Chassis of a four-rotor toy; it enters a foam body from below. Origin on the floor under its centre, x aft, z up, mm.

1. Motors Ø7 × 16, shafts up, top faces at (±53, 0, 26.7) and (0, ±50.5, 20.4). Two Ø0.6 leads run from each to the centre.
2. Circuit board 39 × 29.6, upper face z 22. Screws: (-12.5, -9.5), (12.5, 9.5). Locating holes Ø1.4: (-17.9, 9), (17.9, -4.5).
3. Battery tray below z 17.3; screws (±22.8, ±13.9). Its locating lips rise 1.2 higher, inside the walls: at both ends at y ±(9.3 to 11.9), and along both sides at x 7 to 15, but at x -15 to -7 only on the +y side. It must go in one way round only.
4. Foam rests at z 24. Cover screws enter at (-21, ±11.6, 31.5) and (23.8, ±11.6, 27.9).
5. A cup, bore 9.15, clips round each motor holder, 5.9 below the motor's top.
6. Back an M2 nut at x 32, top z 10.9.
7. All screws: tapping, 1.4 × 5.
8. Landings may bend a side motor up 5.4. Rooms may be damp.
9. Propellers come in two hands: front and rear with one pip on each blade, sides with two. Mark the arms to match.

An arm that is bent 5.4 mm in a bad landing must spring back, so the frame is nylon, PA6, injection moulded in one piece.

The central box, the motor sockets and the arms open downward. The arms are channels about 4.2 mm wide with 1.15 mm walls, and the leads are simply laid in. The side arms step down 6.3 mm to their lower motors. Two ribs, 1 mm thick and 2.5 mm high, carry their bending across the roof.

Each socket grips the motor over 2.6 mm at 6.94 mm and stops it with a 0.8 mm lip. The bore's tolerance lies on the tight side, since nylon swells in damp air. A slit lets cooling air reach the can. Two barbs, 10 mm across, catch the cup.

Two pins in uneven places let the board in one way round only. A key on the -y wall at x -11, a place where the tray has no lip, does the same for the tray. Each arm bears as many pips as a blade of its propeller. Four posts meet the cover's screws, and two prongs end 0.5 mm above the nut. Windows lighten the roof.

The part in build123d (millimetres):

```python
"""Frame."""

import math
from functools import cache
from build123d import *

ROTOR_X, ROTOR_Y, WING_DROP = 53, 50.5, 6.3
ROTORS = {"front": (180, ROTOR_X, 0), "left": (270, ROTOR_Y, WING_DROP), "rear": (0, ROTOR_X, 0), "right": (90, ROTOR_Y, WING_DROP)}  # bearing, reach, drop
HANDS = {"A": ("front", "rear"), "B": ("left", "right")}
COVER_Z = 31.6
COVER_SLOPE = 4.6
COVER_T = 0.75
POSTS = [(x, y) for x in (-21, 23.8) for y in (-11.6, 11.6)]
POST_D = 3.2
HEAD_SINK = 1
WALL, DRAFT, SEAM_Z, ROOF_Z = 0.75, 1, 17.3, 24
CASE_X = 25.5
CASE_Y = 16.5
CASE_R = 3
SPAR_X, SPAR_T, SPAR_H, SPAR_Y = 3.5, 1, 2.5, (17.5, 24)  # two ribs carry the wing arms' bending across the roof
ROOT_W, ROOT_BUTT, KNUCKLE_D, ROOT_END = 8, 1.7, 2.4, {"front": 32.5, "left": 27.5, "rear": 32.5, "right": 27.5}
ARM_W, ARM_WALL, ARM_TOP, BEND_FROM, BEND_TO, CRANK_MORE = 4.2, 1.15, 22.3, 28.5, 37.5, 0.9
CROWN_Z, SOCKET_D, SEAT_L, NUB_Z, NUB_W, NUB_H, NUB_OUT = 27.5, 8.6, 2.6, 20.8, 2, 1.6, 0.7
SLIT_W = 2.8
ROOF_WINDOWS = [(-10.5, 3.9, 12, 21), (10.5, -3.9, 12, 21), (-7.5, -11.2, 5, 5), (7.5, 11.2, 5, 5)]  # x, y, length, width
BOARD_RESTS = [(-17.9, 9), (17.9, -4.5)]
REST_D = 2.4
PIN_D = 1.2
PIN_L = 1.6
TRAY_SCREWS, BOSS_D = [(x, y) for x in (-22.8, 22.8) for y in (-13.9, 13.9)], 3
KEY_AT = (-11, -CASE_Y)
KEY_W = 1
BAY_Z = 8.4
LOCK_X = 32
LOCK_FLOOR = 0.9
KEEPER_L, KEEPER_Y, KEEPER_R, KEEPER_GAP = 2, (0.95, 1.8), 0.35, 0.5  # two prongs of the frame reach down the well and back the nut against the push of the screw
SCREW_D = 1.4
SCREW_L = 5
PILOT_D = 1.1
MOTOR_D = 7
MOTOR_GRIP = 0.06
MOTOR_TOP = CROWN_Z - 0.8
NUT_H = 1.6
HUB_D = 4.2
PIPS = {"A": 1, "B": 2}
PIP_D = 0.9
PIP_H = 0.3
PIP_PITCH = 1.8
PIP_ARM = 8.5
BOARD_Z = 22
BOARD_SCREWS = [(-12.5, -9.5), (12.5, 9.5)]


def tan(degrees):
    return math.tan(math.radians(degrees))


def toward(name):
    """Turns +x onto the arm of that name."""
    return Rot(0, 0, ROTORS[name][0])


def rotor_place(name):
    return toward(name) * Pos(ROTORS[name][1], 0, -ROTORS[name][2])


def both_sides(*shapes):
    return [s for shape in shapes for s in (shape, shape.mirror(Plane.XZ))]


def turned(outline, axis=Axis.Z):
    """A body of revolution from its half outline (r, z), or (x, r) about Axis.X."""
    with BuildPart() as part:
        with BuildSketch(Plane.XZ):
            with BuildLine():
                Polyline(*outline, close=True)
            make_face()
        revolve(axis=axis)
    return part.part


def cone(x, y, r, z0, z1, draft=0):
    """Radius r at z0, narrowing toward z1."""
    return Pos(x, y) * turned([(0, z0), (r, z0), (r - abs(z1 - z0) * tan(draft), z1), (0, z1)])


def block(x0, x1, y0, y1, z0, z1, draft=0, r=0):
    """A block of the given plan at z0, narrowing toward z1, with corners of radius r."""
    lean = abs(z1 - z0) * tan(draft)
    with BuildPart() as part:
        for z, less in ((z0, 0), (z1, lean)):
            with BuildSketch(Plane.XY.offset(z)):
                with Locations(((x0 + x1) / 2, (y0 + y1) / 2)):
                    if r:
                        RectangleRounded(x1 - x0 - 2 * less, y1 - y0 - 2 * less, r - less)
                    else:
                        Rectangle(x1 - x0 - 2 * less, y1 - y0 - 2 * less)
        loft(ruled=True)
    return part.part


def corner_pad(x, y, r, z0, z1, draft=0):
    """A screw boss of radius r that runs into the walls of its corner."""
    (x0, x1), (y0, y1) = (sorted((v - math.copysign(r, v), v + math.copysign(r + 4, v))) for v in (x, y))
    return block(x0, x1, y0, y1, z0, z1, draft, r)


def plate(outline, half):
    """An outline (x, z), half wide to each side."""
    with BuildPart() as part:
        with BuildSketch(Plane.XZ):
            with BuildLine():
                Polyline(*outline, close=True)
            make_face()
        extrude(amount=half, both=True)
    return part.part


def cover_z(x):
    return COVER_Z - x * tan(COVER_SLOPE)


def post_top(x):
    return cover_z(x) - HEAD_SINK - COVER_T


def arm_line(name, z, first, last, sooner=0):
    """The side view of an arm at height z, from first to last. Its underside bends sooner, so that the crank keeps its depth."""
    drop = ROTORS[name][2]
    return [(first, z), *([(BEND_FROM - sooner, z), (BEND_TO - sooner, z - drop)] if drop else []), (last, z - drop)]


def arm(name, less, low, last):
    side = arm_line(name, ARM_TOP - 1.2 * less, CASE_Y, last - (ARM_TOP - low) * tan(DRAFT)) + arm_line(name, low, CASE_Y, last, CRANK_MORE)[::-1]
    return plate(side, ARM_W) & block(0, 60, less - ARM_W / 2 - 0.1, ARM_W / 2 + 0.1 - less, 5, ROOF_Z, DRAFT / 1.5)


def pips(hand, first, pitch, top):
    return [cone(first + k * pitch, 0, PIP_D / 2, top - 0.5, top + PIP_H, 3 * DRAFT) for k in range(PIPS[hand])]


def board_rest(x, y):
    """A pad for the board, with a pointed pin."""
    r, tip = PIN_D / 2, BOARD_Z - PIN_L
    return Pos(x, y) * turned([(0, tip), (r - 0.25, tip), (r, tip + 0.6), (r, BOARD_Z), (REST_D / 2, BOARD_Z), (REST_D / 2 + 0.04, ROOF_Z), (0, ROOF_Z)])


def spars(more=0):
    """The ribs on the roof, in line with the walls of the wing roots; larger all round by more."""
    (knee, toe), top = SPAR_Y, ROOF_Z + SPAR_H + more
    half = [(knee + more, top), (toe + more, ROOF_Z), (toe + more, ROOF_Z - WALL)]
    return [Pos(side * SPAR_X, 0) * Rot(0, 0, 90) * plate(half + [(-y, z) for y, z in half[::-1]], SPAR_T / 2 + more) for side in (-1, 1)]


def case(less, low, high, draft=DRAFT, butt=0):
    """The middle of the frame and the roots of its arms, which end short by butt, with its plan at the height low."""
    with BuildPart() as part:
        add(block(less - CASE_X, CASE_X - less, less - CASE_Y, CASE_Y - less, low, high, draft, CASE_R - less))
        add([toward(name) * block(8, ROOT_END[name] - butt, less - ROOT_W / 2, ROOT_W / 2 - less, low, high, draft, 2 - less) for name in ROTORS])
    return part.part


def nub_strip(top):
    return block(-NUB_W / 2 - 0.1, NUB_W / 2 + 0.1, SOCKET_D / 2 - 0.4, SOCKET_D / 2 + 2, SEAM_Z, top, 2 * DRAFT)


def nub():
    """The barb for the motor cup, on a ramp that runs out at the mouth of the socket."""
    r = SOCKET_D / 2
    return turned([(r - 0.2, SEAM_Z), (r + 0.1, SEAM_Z), (r + 0.13, NUB_Z - NUB_H - 0.2), (r + NUB_OUT, NUB_Z - 0.4), (r + NUB_OUT, NUB_Z), (r - 0.2, NUB_Z)]) & nub_strip(NUB_Z)


@cache
def frame_room():
    """The inside of the frame, open downward."""
    bore = (MOTOR_D - MOTOR_GRIP) / 2
    with BuildPart() as part:
        add(case(WALL, SEAM_Z, ROOF_Z - WALL, butt=ROOT_BUTT))
        add([toward(name) * arm(name, ARM_WALL, SEAM_Z, ROTORS[name][1] - SOCKET_D / 2 - 0.1) for name in ROTORS])
        add([rotor_place(name) * turned([(0, SEAM_Z), (bore + 0.22, SEAM_Z), (bore + 0.14, SEAM_Z + 0.3), (bore + 0.06, MOTOR_TOP - SEAT_L - 0.2), (bore, MOTOR_TOP - SEAT_L), (bore, MOTOR_TOP), (0, MOTOR_TOP)]) for name in ROTORS])
        add([corner_pad(x, y, BOSS_D / 2 + 0.1, ROOF_Z, SEAM_Z, DRAFT) for x, y in TRAY_SCREWS], mode=Mode.SUBTRACT)
        add([cone(x, y, BOSS_D / 2, BOARD_Z, ROOF_Z, -DRAFT) for x, y in BOARD_SCREWS], mode=Mode.SUBTRACT)
        add([board_rest(x, y) for x, y in BOARD_RESTS], mode=Mode.SUBTRACT)
        add([block(x - SPAR_T / 2, x + SPAR_T / 2, -CASE_Y, CASE_Y, BOARD_Z + 0.3, ROOF_Z) for x in (-SPAR_X, SPAR_X)], mode=Mode.SUBTRACT)
        x, y = KEY_AT
        add(block(x - KEY_W / 2, x + KEY_W / 2, y, y + WALL + 0.6, SEAM_Z, ROOF_Z, -DRAFT), mode=Mode.SUBTRACT)
        add([pilot(x, y, SEAM_Z, SEAM_Z + SCREW_L) for x, y in TRAY_SCREWS])
        add([pilot(x, y, BOARD_Z, BOARD_Z + SCREW_L - 0.1) for x, y in BOARD_SCREWS])
    return part.part


def pilot(x, y, mouth, floor):
    """The hole for a tapping screw, with a lead-in."""
    lean = abs(floor - mouth) / 2 * tan(DRAFT / 1.5)
    return Pos(x, y) * turned([(0, mouth), (SCREW_D / 2, mouth), (PILOT_D / 2 + lean, mouth + math.copysign(0.3, floor - mouth)), (PILOT_D / 2 - lean, floor), (0, floor)])


def nut_keeper():
    """A prong under one wall of the rear arm; it ends over the nut, clear of the screw."""
    tip = BAY_Z + LOCK_FLOOR + NUT_H + KEEPER_GAP
    return block(LOCK_X - KEEPER_L / 2, LOCK_X + KEEPER_L / 2, *KEEPER_Y, SEAM_Z, tip, DRAFT / 1.5, KEEPER_R)


with BuildPart() as part:
    add(case(0, SEAM_Z, ROOF_Z))
    add(spars())
    for name in ROTORS:
        add(toward(name) * arm(name, 0, SEAM_Z, ROTORS[name][1]))
        r = SOCKET_D / 2
        add(rotor_place(name) * turned([(0, SEAM_Z), (r + 0.1, SEAM_Z), (r, CROWN_Z - 0.4), (r - 0.4, CROWN_Z), (0, CROWN_Z)]))
        add([rotor_place(name) * side for side in both_sides(nub())])
    add([rotor_place(name) * pip for hand, names in HANDS.items() for name in names for pip in pips(hand, -PIP_ARM, -PIP_PITCH, ARM_TOP)])
    add([toward(name) * cone(ROOT_END[name] - 1.7, 0, KNUCKLE_D / 2, ROOF_Z - 0.2, ROOF_Z + 0.5) for name in ("front", "rear")])
    add([cone(x, y, POST_D / 2 + 0.05, ROOF_Z - 0.4, post_top(x), DRAFT) for x, y in POSTS])
    add([cone(x, y, BOSS_D / 2, ROOF_Z - 0.4, BOARD_Z + SCREW_L - 0.1, DRAFT) for x, y in BOARD_SCREWS])
    add(both_sides(nut_keeper()))
    add(frame_room(), mode=Mode.SUBTRACT)
    add([pilot(x, y, post_top(x), post_top(x) - SCREW_L) for x, y in POSTS], mode=Mode.SUBTRACT)
    add([rotor_place(name) * cone(0, 0, HUB_D / 2 + 0.2, MOTOR_TOP - 1, CROWN_Z + 1) for name in ROTORS], mode=Mode.SUBTRACT)
    add([rotor_place(name) * block(MOTOR_D / 2 - 0.35, SOCKET_D, -SLIT_W / 2, SLIT_W / 2, SEAM_Z, CROWN_Z, -DRAFT) for name in ROTORS], mode=Mode.SUBTRACT)
    add([block(x - long / 2, x + long / 2, y - wide / 2, y + wide / 2, ROOF_Z - 1, ROOF_Z + 1, r=2) for x, y, long, wide in ROOF_WINDOWS], mode=Mode.SUBTRACT)

result = part.part
```
